Two boxes on a robot's base are closed by flat steel covers, and each cover needs a seal against carton dust and splashes.

1. The cover is 260 × 116 mm with 6 mm corner radii.
2. The box's opening is 224 × 84 mm with 10 mm corner radii, centred under the cover. Nothing may hang into it, because connectors pass through.
3. Six M6 screws hold the cover. From its centre they sit at (±121, ±36) and (0, ±49) mm.
4. Both faces are flat; the box's is milled.
5. The cover comes off for service, and the seal should come off with it undamaged.
6. Target IP54 at 5 to 45 °C.
7. Each robot takes two, so 400 a year.

A flat frame cut from rubber sheet seals two flat faces and needs no groove in either. At 400 a year a laser cuts it straight from the drawing, with no die to pay for.

The outline follows the cover and the window follows the opening, so the frame supports the cover out to its edge and leaves the connectors' way clear. The screws pass through 6.6 mm holes, which also hold the gasket in place during fitting. The narrowest strip is 3.7 mm, between the middle screws and the window; elsewhere the holes keep 5.7 mm to the edges.

The sheet is 2 mm thick and is pressed to 1.7 mm. That 15% squeeze takes up small unevenness in the cover. Whether it reaches IP54 has to be tested.

CAD program (build123d, mm):

```python
"""Cover gasket."""

from build123d import *

CLEARANCE = {3: 3.4, 4: 4.5, 5: 5.5, 6: 6.6, 8: 9, 10: 11, 12: 13.5, 16: 17.5}
WINDOW = (224, 84)
WINDOW_CORNER = 10
COVER = (260, 116)
COVER_CORNER = 6
GASKET = 2
COVER_HOLES = [*[(i * 121, j * 36) for i in (-1, 1) for j in (-1, 1)], (0, -49), (0, 49)]


def cover_sketch():
    with BuildSketch() as sketch:
        RectangleRounded(*COVER, COVER_CORNER)
        with Locations(*COVER_HOLES):
            Circle(CLEARANCE[6] / 2, mode=Mode.SUBTRACT)
    return sketch.sketch


with BuildPart() as gasket:
    with BuildSketch():
        add(cover_sketch())
        RectangleRounded(*WINDOW, WINDOW_CORNER, mode=Mode.SUBTRACT)
    extrude(amount=GASKET)

result = gasket.part
```
